Air enters each finger's bellows on a therapy glove through one connector, five to a glove and 100,000 a year. Returns for leaks are the main worry, and glue is unwelcome. Distances are from the rear face of the block that holds the bellows' mouth, along the bellows' axis.

- The block is 7 mm long with a 10 mm eye. At the rear the eye opens to 13.4 mm, 1.2 mm deep.
- The bellows' neck lies in the eye, from 1.2 to 6.25 mm. It is soft, 10 mm outside with a 0.6 mm wall. Beyond it the first fold widens.
- The supply tube is soft, 4.5 mm outside and 3 mm inside, and comes from behind.
- Pressure is up to 80 kPa, vacuum 50 kPa.
- The connector goes in last, from the rear, by hand.

A joint without glue has to seal by squeezing the neck, so the connector is a plug that traps the soft wall against the eye. At 9.1 mm it leaves 0.45 mm for a 0.6 mm wall, a squeeze of a quarter.

At 80 kPa the air pushes it out with 0.08 x 65 mm² = 5.2 N. Friction resists, and a low barb of 9.3 mm catches behind the neck, where the first fold widens. A higher barb would have to crush the wall further on its way through the eye. The tip tapers to 8.2 mm to find the mouth.

A 12 mm flange, 1.2 mm thick, fills the depth of the recess and stops the plug on the recess's floor, level with the neck's end. Behind it a 6 mm nipple, 3.7 mm over its crests, stretches the supply tube.

It is injection-moulded in acetal, which is tough and slippery. Even so, a squeeze of a quarter in TPU of 20 MPa presses with about 5 MPa on π x 9.1 x 5.05 = 144 mm², or 720 N, and at a friction of 0.2 it takes some 140 N to push home. No thumb gives that all day, and a plug loose enough to go in at 30 N would squeeze the wall by only 0.15 x 30 / 144 = 0.03 mm, less than a moulded wall of 0.6 mm varies. So the plug keeps its squeeze and goes in with a hand lever press, which at 10:1 asks 14 N of the hand. Its hollow punch, 12 mm outside and 4.5 mm inside, clears the nipple and bears on the flange. A fork, slipped in between the block and the soft first fold, holds the block against the push. The mould parts along the axis, and one slide forms the bore, wide in the plug and 1.85 mm at the nipple's tip.

The model, in OpenSCAD:

```openscad
/* Inlet. A digit's only air joint. Its plug squeezes the bellows' mouth by a quarter of the wall, and its low barb passes the neck in the eye and catches behind it.
The origin lies in the plane of the block's rear face, and z points back along the supply tube, so the plug runs toward -z.
A hand lever press pushes it home, with a hollow punch on the flange */

$fn = 96;
eps = 0.01;

BLOCK_L = 7;
LEAD_IN = 0.3;
ROOT_D = 10;
BELLOWS_T = 0.6;  // for TPU of 85 Shore A, 20 MPa
FLANGE_D = 12;
FLANGE_T = 1.2;
// the inlet's plug and its barb are so much wider than the neck's bore
INLET_GRIP = 0.3;
INLET_CATCH = 0.5;
// shank and crest widen a tube's bore by these shares of its wall
BARB_L = 6;
BARB_SHANK = 0.55;
BARB_CREST = 0.95;
BARB_WAY = 1.85;
RIBBON_D = 4.5;
RIBBON_BORE = 3;

// A solid of revolution about z, from corners as [z, radius].
module turned(corners) {
    rotate_extrude()
        polygon([for (c = corners) [c[1], c[0]]]);
}

// A barbed nipple along z for a tube of these diameters. Its root is sunk in the wall that carries it
module barb(bore, outside) {
    wall = (outside - bore) / 2;
    crest = (bore + BARB_CREST * wall) / 2;
    shank = (bore + BARB_SHANK * wall) / 2;
    tip = bore / 2 + 0.1;
    waist = 0.7 * BARB_L;
    turned([
        [-0.5, 0], [-0.5, crest], [0, crest], [waist, shank],
        [waist, crest], [waist + 0.3, crest], [BARB_L, tip], [BARB_L, 0]
    ]);
}

INLET_L = BLOCK_L + 2;  // from the flange's face to the plug's tip

// The air way through an inlet, wide in its plug
module inlet_bore() {
    wide = ROOT_D / 2 - BELLOWS_T - 1.2;
    narrow = BARB_WAY / 2;
    turned([
        [-INLET_L - eps, 0], [-INLET_L - eps, wide + 0.1], [-INLET_L, wide + 0.1],
        [-2 * FLANGE_T, wide], [-FLANGE_T, narrow + 0.07],
        [BARB_L, narrow], [BARB_L + eps, narrow], [BARB_L + eps, 0]
    ]);
}

bore = ROOT_D / 2 - BELLOWS_T;
grip = bore + INLET_GRIP / 2;
catch = bore + INLET_CATCH / 2;

module inlet() {
    difference() {
        union() {
            rotate_extrude()
                polygon([
                    [0, 0], [0, -INLET_L], [bore - LEAD_IN, -INLET_L],
                    [catch, -BLOCK_L], [grip, 0.4 - BLOCK_L], [grip, -FLANGE_T],
                    [FLANGE_D / 2, -FLANGE_T], [FLANGE_D / 2, 0]
                ]);
            barb(RIBBON_BORE, RIBBON_D);
        }
        inlet_bore();
    }
}

inlet();
```
